A small ratchet clutch, greased but open to the air, needs its outer wall: it supports one end of the pulley's and the pawl's shafts, and about 270 N comes on the pawl's bearing at every stride, and 475 N at worst. With the pulley's axis as origin (x, y in the plane), both bearings are 12.7 mm outside with a 13.9 mm flange on the inner side, at (0, 0) and (-20, -12), and a 22 mm thrust washer bears on the inner face round the pulley's. An 8.9 mm square bar with 2.95 mm corners stands in it at (-20, -24) and needs 1.5 mm of depth, a 2 mm stop pin enters at (-19.25, 0), and M2.5 screws hold it on posts at (-9.25, 22.5), (-17.75, 22.5) and (-17.75, 14). It must lift off for service without a puller; 20 are made a year.

Everything that has to line up is cut from the inner face in one set-up: both bearing seats, the bar's pocket and the pin's hole. That is why the cover is milled, from 7075-T6. It is then turned over only to be faced to thickness, spot-faced and chamfered.

At 2.6 mm thick, less a 0.3 mm lead-in, 475 N on a 12.7 mm seat presses with about 16 MPa, which is little. The seats are 12.71 mm, so the bearings slide out as the cover lifts off, and their flanges locate them.

The outline is a chain of rounds with hollows between them, which leaves metal only where it works. The round at the pulley has a radius of 11 mm, so it backs the whole thrust washer. The one at the pawl has 9 mm, which leaves 2.6 mm round the bearing, except toward the bar's pocket: there the wall is only 1.1 mm, over the pocket's 1.5 mm of depth. Spot faces 0.8 mm deep seat the screws' heads, and the outer edge has a 0.4 mm chamfer.

The model, in FreeCAD:

```python
"""Clutch cover."""

import math
import FreeCAD as App
import Part
from FreeCAD import Vector

LEAD_IN = 0.3
CORD_R = 13.5
POST_PITCH = 8.5
POST_TOP = 22.5
POSTS = [(-CORD_R + POST_PITCH / 2, POST_TOP), (-CORD_R - POST_PITCH / 2, POST_TOP), (-CORD_R - POST_PITCH / 2, POST_TOP - POST_PITCH)]
POST_CLEAR = 2.9
SPOT_FACE = (6, 0.8)
PAWL_AT, HOLDER_AT = (-20, -12), (-20, -24)
STOP_AT = (-19.25, 0)
DOWEL_SEAT = 2.03
PLATE = 2.6
PLATE_EDGE = 0.4
EAR_R = 3.8
PAWL_LOBE = 9
PULLEY_LOBE = 11
PLATE_LOBES = [(*POSTS[1], EAR_R, 3), (*POSTS[2], EAR_R, 6), (*STOP_AT, 5, 8), (*PAWL_AT, PAWL_LOBE, 6), (*HOLDER_AT, 6.3, 12), (*PAWL_AT, PAWL_LOBE, 4),
               (0, 0, PULLEY_LOBE, 6), (*POSTS[0], EAR_R, 3)]
BEARING_D = 12.7
SEAT_D = BEARING_D + 0.01
HOLDER = (9, 9)
HOLDER_CORNER = 3
HOLDER_SINKS = 1.5


def drill(at, diameter, start, end):
    """A cutter for an upright hole between two heights."""
    return Part.makeCylinder(diameter / 2, end - start, Vector(*at, start))


def countersink(at, diameter):
    """A cutter for a right-angled cone that is this wide at the inner face."""
    return Part.makeCone(diameter / 2, 0, diameter / 2, Vector(*at, 0))


def lobed(lobes):
    """A face round circles (x, y, radius, hollow) listed anticlockwise; each runs on to the next by a hollow of that radius."""
    links = []
    for (ax, ay, first, hollow), (bx, by, second, _) in zip(lobes, lobes[1:] + lobes[:1]):
        a, b = Vector(ax, ay, 0), Vector(bx, by, 0)
        apart = (b - a).Length
        angle = math.acos(((first + hollow) ** 2 + apart**2 - (second + hollow) ** 2) / (2 * (first + hollow) * apart))
        way = math.atan2(by - ay, bx - ax) - angle
        centre = a + Vector(math.cos(way), math.sin(way), 0) * (first + hollow)
        back, on = (a - centre).normalize(), (b - centre).normalize()
        links.append((centre + back * hollow, centre + (back + on).normalize() * hollow, centre + on * hollow, b, second))
    edges = []
    for (start, middle, end, centre, radius), (after, *_) in zip(links, links[1:] + links[:1]):
        edges.append(Part.Arc(start, middle, end).toShape())
        begin = math.atan2(end.y - centre.y, end.x - centre.x)
        sweep = (math.atan2(after.y - centre.y, after.x - centre.x) - begin) % (2 * math.pi)
        half = begin + sweep / 2
        edges.append(Part.Arc(end, centre + Vector(math.cos(half), math.sin(half), 0) * radius, after).toShape())
    return Part.Face(Part.Wire(edges))


def holder_pocket():
    """A cutter for the bar's pocket, from the cover's inner face."""
    corner = Vector(HOLDER_AT[0] - HOLDER[0] / 2, HOLDER_AT[1] - HOLDER[1] / 2, 0)
    box = Part.makeBox(*HOLDER, HOLDER_SINKS, corner)
    return box.makeFillet(HOLDER_CORNER, [e for e in box.Edges if e.BoundBox.ZLength > HOLDER_SINKS / 2])


def plate_seats():
    """Cutters for the bearing seats and the bar's pocket, from the cover's inner face."""
    cutters = [holder_pocket()]
    for at in ((0, 0), PAWL_AT):
        cutters += [drill(at, SEAT_D, 0, PLATE), countersink(at, SEAT_D + 2 * LEAD_IN)]
    return cutters


cover = lobed(PLATE_LOBES).extrude(Vector(0, 0, PLATE))
cover = cover.makeChamfer(PLATE_EDGE, [e for e in cover.Edges if e.CenterOfMass.z > PLATE - 0.01])
cutters = plate_seats()
cutters.append(drill(STOP_AT, DOWEL_SEAT, 0, PLATE))
for at in POSTS:
    cutters.append(drill(at, POST_CLEAR, 0, PLATE))
    cutters.append(drill(at, SPOT_FACE[0], PLATE - SPOT_FACE[1], PLATE))
for cutter in cutters:
    cover = cover.cut(cutter)

result = cover
Part.show(result)
```
